- Purpose: the removable rear wall of a robot's connector box. It carries the heavy plug connection to the control cabinet.
- Datum: the middle of the panel's lower edge.
- It closes a steel frame of 125 x 136 mm, 12 mm wide all round, with 4 mm radii at the top. The frame has M4 threads at 56.5 mm to each side, at heights of 7, 68 and 129 mm. A 1 mm rubber gasket lies between.
- The connector is centred at height 66. Its flange is 43 x 113 mm with four screw holes for M4 on 32 x 103 mm, and its insert, 34 x 80 mm, passes through the wall. Two levers draw the plug home.
- An earth wire with an M5 ring terminal must end on the inner side, clear of the insert.
- The box is IP65, and the panel comes off for service.
- Quantity: 400 a year.

The frame and the connector fix most of the outline, so the real choice is thickness. The connector's screws must hold in the panel itself, since nuts inside the box could not be reached once the panel is on. In 4 mm of S235 an M4 thread has 5.7 turns; 2 mm would give fewer than three. The thicker plate also stays flatter on the gasket between screws up to 113 mm apart.

It is a flat plate, laser-cut, with the four threads tapped afterwards in a jig. The opening is 35 x 82 mm, which leaves the insert 0.5 mm at each side and 1 mm at each end. Six 4.5 mm holes match the frame. The threads of all ten screws, in frame and panel, open into the box, so each screw has a bonded seal under its head.

For the earth wire there is a 7.1 mm hole, 36 mm to one side at height 76. It takes a blind clinch standoff, which fills the hole, so no screw passes through the wall. The place lies outside the connector's flange and inside the frame's opening. Powder coating protects the steel. It also insulates, so the standoff is pressed into bare metal before coating, and its thread and end face are masked; otherwise the panel would not be earthed. The four M4 threads are masked too.

The model, in FreeCAD:

```python
"""Box panel, drawn lying flat: y is the height, and z = 0 is the inner face."""

import FreeCAD as App
import Part
from FreeCAD import Vector

CLEAR = {3: 3.4, 4: 4.5, 5: 5.5, 6: 6.6, 8: 9, 10: 11, 12: 13.5, 14: 15.5}
BOX_W = 125
BOX_H = 136
SHEET = 2
FRAME_W = 12
PANEL_T = 4
SOCKET_Z = 66
SOCKET_CUT = (35, 82)
SOCKET_SCREWS = (32, 103)
PANEL_EARTH_AT = (-36, 76)


def corners(a, b, x=0, y=0):
    return [(x + i * a / 2, y + j * b / 2) for i, j in ((-1, -1), (1, -1), (1, 1), (-1, 1))]


def upright_edges(shape):
    return [e for e in shape.Edges if e.BoundBox.ZLength > PANEL_T / 2]


def oblong(a, b, radius, x=0, y=0):
    block = Part.makeBox(a, b, PANEL_T, Vector(x - a / 2, y - b / 2, 0))
    return block.makeFillet(radius, upright_edges(block))


STANDOFF_HOLE = {3: 4.2, 5: 7.1}
PANEL_SCREWS = [(side * (BOX_W - FRAME_W) / 2, z) for side in (-1, 1) for z in (FRAME_W / 2 + 1, BOX_H / 2, BOX_H - FRAME_W / 2 - 1)]
# name: (spots, diameter)
PANEL_HOLES = {
    "screws": (PANEL_SCREWS, CLEAR[4]),
    "connector screws": (corners(*SOCKET_SCREWS, y=SOCKET_Z), 4),
    "earth standoff": ([PANEL_EARTH_AT], STANDOFF_HOLE[5]),
}

panel = Part.makeBox(BOX_W, BOX_H, PANEL_T, Vector(-BOX_W / 2, 0, 0))
top_corners = [e for e in upright_edges(panel) if e.CenterOfMass.y > BOX_H / 2]
panel = panel.makeFillet(2 * SHEET, top_corners)
panel = panel.cut(oblong(*SOCKET_CUT, 2, y=SOCKET_Z))
for spots, d in PANEL_HOLES.values():
    for x, y in spots:
        panel = panel.cut(Part.makeCylinder(d / 2, PANEL_T + 2, Vector(x, y, -1)))

result = panel
Part.show(result)
```
